On a car clutch, three of these set the height of the release levers and then hold it for life. Each hangs a threaded bolt, M10 x 1, from the clutch housing. The housing is 4 mm sheet with a 13.4 mm hole in a flat round seat 27 mm across. Measured from that seat, the bolt is threaded from 11.7 mm below to 6.3 mm above, and pulls down with up to 6.3 kN. The bolt should stay central in the hole. A lever tip moves 6.3 mm for each millimetre of the bolt, and the three tips must be level within 0.5 mm, so the lock has to work at any angle. Above the seat there is 15 mm of room. The place is damp, dusty and shaken by the engine; 150,000 a year.

Locking is the real question. A castle nut stops every 60°, which is 0.17 mm on the bolt and 1 mm at the lever tip, twice the tolerance. So this nut is plain and is staked: two punch marks beside the thread, about 1 mm deep, drive metal into the bolt wherever it stands. That needs soft steel, so the 23MnB4 stays unhardened after cold forming, piercing and tapping. 

The hexagon is 17 mm across flats and only 3 mm high. Around the hole it keeps about 109 mm² on the seat, or 58 MPa at 6.3 kN. The rest of the thread is in a 13 mm sleeve that reaches 9 mm down through the housing. This makes 12 mm of thread in all, and the sleeve keeps the bolt central with 0.2 mm of play all round. Its end is chamfered to find the hole.

The model, in CadQuery:

```python
"""Adjusting nut."""

import math
import cadquery as cq

THREAD_D = 10
NUT_AF, NUT_H, NUT_CHAMFER = 17, 3, 20
SLEEVE_D = 13
SLEEVE_L = 9
SLEEVE_LEAD = 0.6
STAKE_R, STAKE_D, STAKE_DEPTH, BURR_D, BURR_H, NUT_TURN = 6.3, 2.2, 1.3, 3.4, 0.35, 10


def tan(degrees):
    return math.tan(math.radians(degrees))


staked = True

nut = cq.Workplane("XY").polygon(6, NUT_AF / math.cos(math.radians(30))).extrude(NUT_H)
nut = nut.intersect(
    cq.Workplane(obj=cq.Solid.makeCone(NUT_AF / 2 + NUT_H / tan(NUT_CHAMFER), NUT_AF / 2, NUT_H))
)
sleeve = cq.Workplane("XY").circle(SLEEVE_D / 2).extrude(-SLEEVE_L).faces("<Z").chamfer(SLEEVE_LEAD)
nut = nut.union(sleeve)

if staked:  # two punch marks, whose burrs are driven into the eyebolt's thread wherever the nut is set
    burr = cq.Solid.makeCone(BURR_D / 2, STAKE_D / 2, BURR_H)
    punch = cq.Solid.makeCone(0.2, STAKE_D / 2, STAKE_DEPTH, pnt=cq.Vector(0, 0, BURR_H - STAKE_DEPTH))
    stakes = cq.Workplane("XY", origin=(0, 0, NUT_H)).polarArray(STAKE_R, 90 - NUT_TURN, 360, 2)
    nut = nut.union(stakes.eachpoint(lambda loc: burr.moved(loc), True))
    nut = nut.cut(stakes.eachpoint(lambda loc: punch.moved(loc), True))

result = nut.faces("<Z").workplane(origin=(0, 0, 0)).hole(THREAD_D)
```
